We need the piece that holds a slide's lead screw at its driven end, in a vacuum stage baked at 150 °C. Take the screw's axis as datum, x outboard, y down, and z = 0 on the joint with the gear case, positive along the screw.

The slide's base has a vertical flank at x = -19, with M4 threads at y = 12 and pressed 3 mm dowels at y = 4.5, both at z = 20 and 27.5. Two bearings 6 x 13 x 3.5 with a 1 mm spacer between them start at z = 3. A wheel hub of 10.5 diameter reaches in to z = 1.5. A 4 mm retainer holds the bearings with two M3 at y = ±10.5. A layshaft bearing, 7 x 3, sits at x = 12.6, flush with z = 0. The case takes M2.5 screws at (6.5, 13.7) and (-6.5, -13.7), and 2.5 mm dowels on the other diagonal.

The floor is at y = 18. Thrust is 100 N, or 800 N in a stall. We make 120 a year.

Both bearing seats and the face on the base must keep their places, so one piece of stainless steel 304 is milled and bored to hold all three.

The body is 13 mm thick and 35 high, which leaves 0.5 mm above the floor. It stands 1.5 mm off the base's flank. Only an 8 mm tab touches the base, running 32 mm along the screw to reach the threads and dowels.

The 13 mm seat ends on a shoulder with an 11.5 mm hole, which passes the wheel's hub with 0.5 mm all round. In a stall the shoulder bears 800 N on 28.9 mm², or 28 MPa. The retainer lies in a recess 2 mm deep.

A 5 mm hole behind the layshaft's seat lets it breathe and clears the inner ring. Two 10 mm blind holes save mass.

The tab is the weak spot, and a stall sets its thickness. The thrust acts 15 mm outboard of its middle and 9.5 mm above it, so across its screw holes a stall gives 800 x 15 / 96 + 800 x 9.5 / 247 + 800 / 72 = 167 MPa if clamping is not counted. Soft 304 yields at about 210 MPa, which leaves 43 MPa. A 6 mm tab, with the thrust 16 mm outboard of its middle, would see 800 x 16 / 54 + 800 x 9.5 / 186 + 800 / 54 = 293 MPa and be too weak by 83 MPa. The 8 mm tab takes M4 x 16 screws, which reach 8 mm into the base. A stall test must still prove it.

The model, in build123d:

```python
"""Bearing block. Here z = 0 lies 5 mm inside the gear case, so the joint is at z = 5 and every z is the brief's plus 5."""

from dataclasses import dataclass
from build123d import *

PITCH = {2: 0.4, 2.5: 0.45, 3: 0.5, 4: 0.7, 6: 1, 10: 1}  # M10 is fine
CLEARANCE = {2.5: 2.9, 3: 3.4, 4: 4.5}
LEAD_IN = 0.3
PRESS = 0.02  # a dowel's tight hole is reamed so much under size
SLIP = 0.02  # a hub's bore over its shaft, a dowel's loose hole over its size
WAYS = {"+X": (1, 0, 0), "-X": (-1, 0, 0), "+Y": (0, 1, 0), "-Y": (0, -1, 0), "+Z": (0, 0, 1), "-Z": (0, 0, -1)}
SIDES = (-1, 1)
ON_FLOOR = (Align.CENTER, Align.CENTER, Align.MIN)
DOWEL_D = 3
BASE_W = 68
POCKET_R = 4.2
AXIS_Y = 53
MODULE = 0.4
PINION_N = 21
LAY_WHEEL_N = 42
LAY_X = MODULE * (PINION_N + LAY_WHEEL_N) / 2
BEARING_D = 13
BEARING_W = 3.5
BEARING_Z, SPACER_T, SHOULDER_D = 8, 1, 11.5  # the spacer is ground to suit, so that the retainer nips the outer rings
BEARING_END = BEARING_Z + 2 * BEARING_W + SPACER_T
BLOCK_Z, BLOCK_END = 5, 18
RETAINER_SCREW = 10.5
RECESS = (15, 29, BLOCK_END - BEARING_END, 7.4)  # for the retainer: length, width, depth, corner
HOUSING_OUT, HOUSING_CUT = 25.5, 4  # outboard reach; corner cut
CASE_SCREW_X = 6.5
CASE_SCREW_Y = 13.7
CASE_DOWEL = 2.5
TAB_END, TAB_T, TAB_TOP, TAB_Z, TAB_SCREW_Y, TAB_DOWEL_Y = 37, 8, 1, (25, 32.5), 12, 4.5  # TAB_T bears a stalled motor, 800 N, and takes M4 x 16 screws
BLOCK_POCKET = (17.5, 9.5, 10, 9.5)  # x, y, diameter, depth
PAD_X = BASE_W / 2 - AXIS_Y
LAY_BEARING_D = 7
LAY_BEARING_W = 3
LAY_RELIEF = (5, 0.3)  # clears the inner ring: diameter; the depth is not used here, as the hole goes through
MOTOR_W = 35


@dataclass
class Holes:
    """Like holes that enter one face. tap: thread's depth; bore: (diameter, depth) of a counterbore; through: it comes out."""
    what: str
    face: str
    at: list
    d: float
    depth: float
    through: bool = True
    tap: float = 0
    ream: bool = False
    bore: tuple = None

    @property
    def core(self):
        return round(self.d - PITCH[self.d], 2) if self.tap else self.d


def tapped(what, face, at, size, depth, thread=None, through=None):
    return Holes(what, face, at, size, depth, thread is None if through is None else through, thread or depth)


def drill(groups):
    """Cuts the holes in the part that is being built."""
    for h in groups:
        with Locations(*[Plane(p, z_dir=WAYS[h.face]).location for p in h.at]):
            if h.bore:
                CounterBoreHole(h.d / 2, h.bore[0] / 2, h.bore[1], h.depth)
            else:
                Hole(h.core / 2, h.depth)
            if h.tap:
                Hole(h.d / 2, h.tap)


def block(x, y, z, mode=Mode.ADD):
    """A box between pairs of coordinates."""
    with Locations((sum(x) / 2, sum(y) / 2, sum(z) / 2)):
        Box(abs(x[1] - x[0]), abs(y[1] - y[0]), abs(z[1] - z[0]), mode=mode)


def disc(d, z0, z1, at=(0, 0), mode=Mode.ADD):
    with Locations((*at, (z0 + z1) / 2)):
        Cylinder(d / 2, abs(z1 - z0), mode=mode)


def pocket(mouth, length, width, depth, corner=POCKET_R):
    with BuildSketch(mouth) as outline:
        RectangleRounded(length, width, corner)
    extrude(outline.sketch, -depth, mode=Mode.SUBTRACT)


def lead_in(d, z, way, at=(0, 0)):
    """The chamfer at the mouth of a bore that opens toward way (1 or -1) along z."""
    with Locations(Plane((*at, z), z_dir=(0, 0, -way)).location):
        Cone(d / 2 + LEAD_IN, d / 2, LEAD_IN, align=ON_FLOOR, mode=Mode.SUBTRACT)


HALF = MOTOR_W / 2
HOUSING = [(HOUSING_CUT - HALF, -HALF), (HOUSING_OUT - HOUSING_CUT, -HALF), (HOUSING_OUT, HOUSING_CUT - HALF), (HOUSING_OUT, HALF - HOUSING_CUT),
           (HOUSING_OUT - HOUSING_CUT, HALF), (HOUSING_CUT - HALF, HALF), (-HALF, HALF - HOUSING_CUT), (-HALF, HOUSING_CUT - HALF)]
CASE_SCREWS = [(i * CASE_SCREW_X, i * CASE_SCREW_Y) for i in SIDES]
CASE_DOWELS = [(i * CASE_SCREW_X, -i * CASE_SCREW_Y) for i in SIDES]
BLOCK_HOLES = [
    Holes("shoulder", "+Z", [(0, 0, BEARING_END)], SHOULDER_D, BEARING_END - BLOCK_Z),
    tapped("retainer screws", "+Z", [(0, j * RETAINER_SCREW, BEARING_END) for j in SIDES], 3, BEARING_END - BLOCK_Z, 7, True),
    tapped("case screws", "-Z", [(*p, BLOCK_Z) for p in CASE_SCREWS], 2.5, BLOCK_END - BLOCK_Z, 7, True),
    Holes("case dowels", "-Z", [(*p, BLOCK_Z) for p in CASE_DOWELS], CASE_DOWEL - PRESS, BLOCK_END - BLOCK_Z, ream=True),
    Holes("layshaft vent", "-Z", [(LAY_X, 0, BLOCK_Z)], LAY_RELIEF[0], BLOCK_END - BLOCK_Z),
    Holes("lightening holes", "-Z", [(BLOCK_POCKET[0], j * BLOCK_POCKET[1], BLOCK_Z) for j in SIDES], *BLOCK_POCKET[2:], False),
    Holes("base screws", "-X", [(PAD_X, TAB_SCREW_Y, z) for z in TAB_Z], CLEARANCE[4], TAB_T),
    Holes("base dowels", "-X", [(PAD_X, TAB_DOWEL_Y, z) for z in TAB_Z], DOWEL_D + SLIP, TAB_T, ream=True),
]

with BuildPart() as bearing_block:
    with BuildSketch(Plane.XY.offset(BLOCK_Z)):
        Polygon(*HOUSING, align=None)
    extrude(amount=BLOCK_END - BLOCK_Z)
    block((PAD_X, PAD_X + TAB_T), (TAB_TOP, HALF), (BLOCK_Z, TAB_END))
    pocket(Plane.XY.offset(BLOCK_END), *RECESS)
    disc(BEARING_D, BEARING_Z, BEARING_END, mode=Mode.SUBTRACT)
    lead_in(BEARING_D, BEARING_END, 1)
    disc(LAY_BEARING_D, BLOCK_Z, BLOCK_Z + LAY_BEARING_W, (LAY_X, 0), Mode.SUBTRACT)
    lead_in(LAY_BEARING_D, BLOCK_Z, -1, (LAY_X, 0))
    drill(BLOCK_HOLES)

result = bearing_block.part
```
